We need the vessel of a one-litre conical laboratory flask, 6,000 a year. Take the rim plane as datum.

- **Stopper:** its ground cone is 38.0 mm across at the rim and 35.0 mm at 30 mm below, where it ends. The cones are the only stop and seal. A hand push puts 19 N on the socket wall. The stopper expands by 3.3 millionths per kelvin.
- **Bench or hot plate:** flat; stay within 150 mm across and 220 mm from bench to rim.
- **Contents:** 1000 mL, plus 50 mL free under the stopper. Volume must be readable from 500 to 1000 mL in 50 mL steps.
- **Handling:** held by the neck in one hand, 14 N when full, swirled and poured.
- **Environment:** acetone, acids, bleach; 180 °C dry heat; a 100 K chill from hot plate to bench.

Keep tooling cheap for that volume.

The chill and the stopper's expansion both point to borosilicate glass 3.3: cone and socket then grow alike. The body is blown in a turning mould, which suits the volume and leaves no seam.

An 18° cone, 132 mm across and 198 mm high, holds the litre with about 83 mL to spare. Its wall is 1.6 mm and the base 3 mm, joined by a 22 mm heel radius. The base is raised 3 mm in the middle, so the flask stands on a ring.

The socket must be ground, so the neck is tooled from heavy tube and fused on where both walls are 1.6 mm. Its wall is 2.2 mm at the socket's bottom and about 3.2 mm under the bead. The bore widens below the socket to let the tool run out. A 47.5 mm bead stops the hand.

Thirteen enamel lines, 0.04 mm proud, mark 400 to 1000 mL. Figures 4 mm high, in the same enamel, stand beside the seven long lines, one for each 100 mL; with bare lines nobody could tell which volume is which. The six short lines are the 50 mL steps between. Cut lines could start cracks under the chill.

CAD program (CadQuery, mm):

```python
"""Flask, standing on the bench at z = 0; the rim, the brief's datum, is at z = 198."""

from math import cos, pi, radians, tan
import cadquery as cq

JOINT_D = 38
JOINT_LENGTH = 30
TAPER = 1 / 10  # on the diameter; it locks itself, and is both seal and stop
LEAD_IN = 0.8  # chamfer in the mouth
EDGE_R = 0.8  # under the bead and at the rim
BODY_D = 132
HEIGHT = 198
CONE_ANGLE = 18
HEEL_R = 22
WALL = 1.6
BASE_WALL = 3
PUSH_UP = 3  # the base is hollow, so that the flask stands on a ring
PUSH_UP_D = 30
RING_D = 76
BASE_BLEND = 40
NECK_D = 44  # under the bead
NECK_BLEND = 3
RIM_D = 45.5
BEAD_H = 5
BEAD_TIP_D = 49  # where the bead's flanks would meet
BEAD_TIP_DEPTH = 3
BEAD_R = 2.5
THROAT_WALL = 3.5
THROAT_DEPTH = 10
THROAT_RUN_OUT = 24
THROAT_BLEND = 15
MARKS = range(400, 1001, 50)
LONG_EVERY = 100
LONG_ARC = 16.5
SHORT_ARC = 11.5
LINE_W = 0.8
ENAMEL = 0.04  # so much the lines and figures stand proud
FIGURE_H = 4
FIGURE_W = 2.5
FIGURE_STEP = 3.4  # from one figure to the next
FIGURE_LINE_W = 0.5
# Strokes of the figures, as (left, low, right, high): 0 is the figure's middle, 1 and -1 are its edges
TOP, MIDDLE, FOOT = (-1, 1, 1, 1), (-1, 0, 1, 0), (-1, -1, 1, -1)
LEFT, RIGHT = (-1, -1, -1, 1), (1, -1, 1, 1)
UPPER_LEFT, LOWER_RIGHT = (-1, 0, -1, 1), (1, -1, 1, 0)
STROKES = {
    "0": [TOP, FOOT, LEFT, RIGHT],
    "1": [(0, -1, 0, 1)],
    "4": [UPPER_LEFT, MIDDLE, RIGHT],
    "5": [TOP, UPPER_LEFT, MIDDLE, LOWER_RIGHT, FOOT],
    "6": [TOP, LEFT, MIDDLE, LOWER_RIGHT, FOOT],
    "7": [TOP, RIGHT],
    "8": [TOP, MIDDLE, FOOT, LEFT, RIGHT],
    "9": [TOP, UPPER_LEFT, MIDDLE, RIGHT, FOOT],
}
SLOPE = tan(radians(CONE_ANGLE))
FOOT_R = BODY_D / 2 - HEEL_R + HEEL_R / tan(radians(45 - CONE_ANGLE / 2))  # where cone and bench would meet
NECK_Z = HEIGHT - JOINT_LENGTH


def cone_r(z, depth=0):
    """Radius of the flask's cone at height z, so deep under its outer face."""
    return FOOT_R - SLOPE * z - depth / cos(radians(CONE_ANGLE))


def joint_r(z):
    """Radius of the ground cone, z above the rim."""
    return (JOINT_D + TAPER * z) / 2


def flask_outside():
    return [
        (0, PUSH_UP, 0),
        (PUSH_UP_D / 2, PUSH_UP, BASE_BLEND),
        (RING_D / 2, 0, BASE_BLEND),
        (FOOT_R, 0, HEEL_R),
        (cone_r(NECK_Z), NECK_Z, NECK_BLEND),
        (NECK_D / 2, HEIGHT - BEAD_H, EDGE_R),
        (BEAD_TIP_D / 2, HEIGHT - BEAD_TIP_DEPTH, BEAD_R),
        (RIM_D / 2, HEIGHT, EDGE_R),
        (0, HEIGHT, 0),
    ]


def socket():
    return [
        (joint_r(-JOINT_LENGTH), NECK_Z, 0),
        (joint_r(-LEAD_IN), HEIGHT - LEAD_IN, 0),
        (joint_r(0) + 2 * LEAD_IN, HEIGHT + LEAD_IN, 0),  # the chamfer runs out past the rim
    ]


def flask_room():
    throat, run_out = NECK_Z - THROAT_DEPTH, NECK_Z - THROAT_RUN_OUT
    return [
        (0, PUSH_UP + BASE_WALL, 0),
        (PUSH_UP_D / 2, PUSH_UP + BASE_WALL, BASE_BLEND),
        (RING_D / 2, BASE_WALL, BASE_BLEND),
        (cone_r(BASE_WALL, WALL), BASE_WALL, HEEL_R - WALL),
        (cone_r(run_out, WALL), run_out, THROAT_BLEND),
        (cone_r(throat, THROAT_WALL), throat, THROAT_BLEND),
        *socket(),
        (0, HEIGHT + LEAD_IN, 0),
    ]


def section(corners):
    """A half section, standing in the XZ plane."""
    points = [(r, z) for r, z, _ in corners]
    half = cq.Sketch().polygon(points + points[:1])
    for r, z, radius in corners:
        if radius:
            half = half.vertices(cq.selectors.NearestToPointSelector((r, z, 0))).fillet(radius).reset()
    return cq.Workplane("XZ").placeSketch(half)


def turned(corners, arc=360):
    """The half section, revolved about the flask's axis."""
    return section(corners).revolve(arc, (0, 0, 0), (0, 1, 0))


def levels():
    """Height of each line of the graduation: where the room holds that many mL."""
    start = 2 * HEEL_R  # a level on the straight cone
    below = cq.Workplane("XY").box(2 * BODY_D, 2 * BODY_D, start, centered=(True, True, False))
    volume = turned(flask_room()).intersect(below).val().Volume()
    r = cone_r(start, WALL)
    radii = {ml: (r**3 - 3 * SLOPE * (1000 * ml - volume) / pi) ** (1 / 3) for ml in MARKS}
    return {ml: round(start + (r - radii[ml]) / SLOPE, 1) for ml in MARKS}


def line_arc(ml):
    return SHORT_ARC if ml % LONG_EVERY else LONG_ARC


def enamel(first, last):
    """Corners of a printed line that covers the levels from first to last."""
    low, high = first - LINE_W / 2, last + LINE_W / 2
    return [(cone_r(z, depth), z, 0) for z, depth in ((low, WALL / 2), (low, -ENAMEL), (high, -ENAMEL), (high, WALL / 2))]


def figures(ml, z):
    """The volume in printed figures, to the right of its long line at height z."""
    digits = str(ml)
    across, up = (FIGURE_W - FIGURE_LINE_W) / 2, (FIGURE_H - FIGURE_LINE_W) / 2  # from a figure's middle to its outer strokes
    face = cq.Sketch()
    for place, digit in enumerate(digits):
        middle = FIGURE_STEP * (place - (len(digits) - 1) / 2)
        for left, low, right, high in STROKES[digit]:
            face = face.push([(middle + across * (left + right) / 2, up * (low + high) / 2)])
            face = face.rect(across * (right - left) + FIGURE_LINE_W, up * (high - low) + FIGURE_LINE_W)
    turn = LONG_ARC + 180 / pi * FIGURE_STEP * (len(digits) + 1) / 2 / cone_r(z)  # clear of the line's end
    stamp = cq.Workplane("YZ", origin=(0, 0, z)).placeSketch(face.reset().clean()).extrude(BODY_D / 2)
    layer = turned(enamel(z - FIGURE_H / 2, z + FIGURE_H / 2))
    return stamp.rotate((0, 0, 0), (0, 0, 1), turn).intersect(layer)


marks = levels()
flask = turned(flask_outside()).cut(turned(flask_room()))
# Graduation: a line for each step, figures beside the long ones, and the upright that joins the lines
for ml, z in marks.items():
    flask = flask.union(turned(enamel(z, z), line_arc(ml)))
    if ml % LONG_EVERY == 0:
        flask = flask.union(figures(ml, z))
flask = flask.union(section(enamel(min(marks.values()), max(marks.values()))).extrude(LINE_W))

result = flask
```
